- A wheel nut clamps everything on a camera car's stub axle into one solid stack. This part sits in that stack, between the inner rings of the two wheel bearings.
- Axle journal: 14.98 mm. Inner rings: 15 mm bore, 19.2 mm outside at the face.
- The inner rings' facing sides are 6 mm apart. The outer rings are held apart by a standing ring of 6 mm length and 24 mm bore.
- Clamp load: about 10 kN, steady.
- Turns with the wheel at up to 640 rpm.
- Outdoor use, some damp.
- Yearly need: 240.

This ring carries the full nut force, so its end faces decide the material. With a 15.1 mm bore, a 19 mm outside and 0.3 mm chamfers in the bore, each face has 90 mm². Then 10 kN gives 111 MPa. I choose 42CrMo4, which keeps its length under that load and when the nut is overtightened.

The 19 mm outside covers almost all of the inner ring's face and stays 2.5 mm clear of the standing ring around it. The bore has 0.12 mm of clearance on the journal, so the ring slides on, and the chamfers help it start.

Its 6 mm length is turned to match the standing ring, so that tightening the nut does not preload the balls. It is blackened against rust.

The model, in FreeCAD:

```python
"""Inner hub spacer."""

import FreeCAD as App
import Part
from FreeCAD import Vector

HUB_SPACER = 6

ring = Part.makeCylinder(9.5, HUB_SPACER).cut(Part.makeCylinder(7.55, HUB_SPACER))

# Chamfer both ends of the bore
bore_edges = [
    e for e in ring.Edges
    if isinstance(e.Curve, Part.Circle) and abs(e.Curve.Radius - 7.55) < 1e-4
]
result = ring.makeChamfer(0.3, bore_edges)
Part.show(result)
```
